The rear ball bearing of a spindle motor, 25 x 52 x 15 mm, has to slide lengthwise in its housing as the shaft warms and grows. The housing is aluminium and works between 5 and 100 °C, so this part lines the bearing's seat. Measured forward from the web at the seat's bottom, the housing's 58 mm bore is 18.5 mm deep; a wave washer that pushes the bearing forward with about 195 N takes the first 2.5 mm, and the bearing follows from 2.5 to 17.5 mm. The radial load is about 190 N. The part must never loosen in the housing, and 20,000 are needed each year.

From 20 to 100 °C a 52 mm aluminium bore opens about 0.046 mm more than the bearing's steel ring, and the ring would rattle in it. A steel sleeve, which I turn from C45, grows with the ring. Its bore still opens about 0.015 mm more than the ring, because the warm housing squeezes it less, but that is only a third of what bare aluminium would give.

The outside is 58.09 mm, 0.09 mm larger than its seat. Heating by 80 K takes 0.05 mm of that, and 0.04 mm still holds at 100 °C.

The finished bore is 52.02 mm, which lets the ring slide under 195 N yet leaves it little room to tilt. Pressing squeezes the sleeve unevenly, so the bore gets its final cut in the housing. The wall is then 3 mm.

A length of 18 mm covers the washer's 2.5 mm and the whole bearing, with 0.5 mm over. That is the size of the chamfer on every edge, which leads sleeve and bearing in.

The part in build123d (millimetres):

```python
"""Rear liner."""

from build123d import *

LEAD_IN = 0.5
REAR_BEARING = (25, 52, 15, 33.6)
REAR_SEAT_D = 58
LINER_PRESS = 0.09
REAR_RING_PLAY = 0.02
REAR_LINER_L = 18
bore = REAR_BEARING[1] + REAR_RING_PLAY
outside = REAR_SEAT_D + LINER_PRESS
length = REAR_LINER_L
edge = LEAD_IN

with BuildPart() as part:
    with BuildSketch():
        Circle(outside / 2)
        Circle(bore / 2, mode=Mode.SUBTRACT)
    extrude(amount=length)
    chamfer(part.edges().filter_by(GeomType.CIRCLE), edge)

result = part.part
```
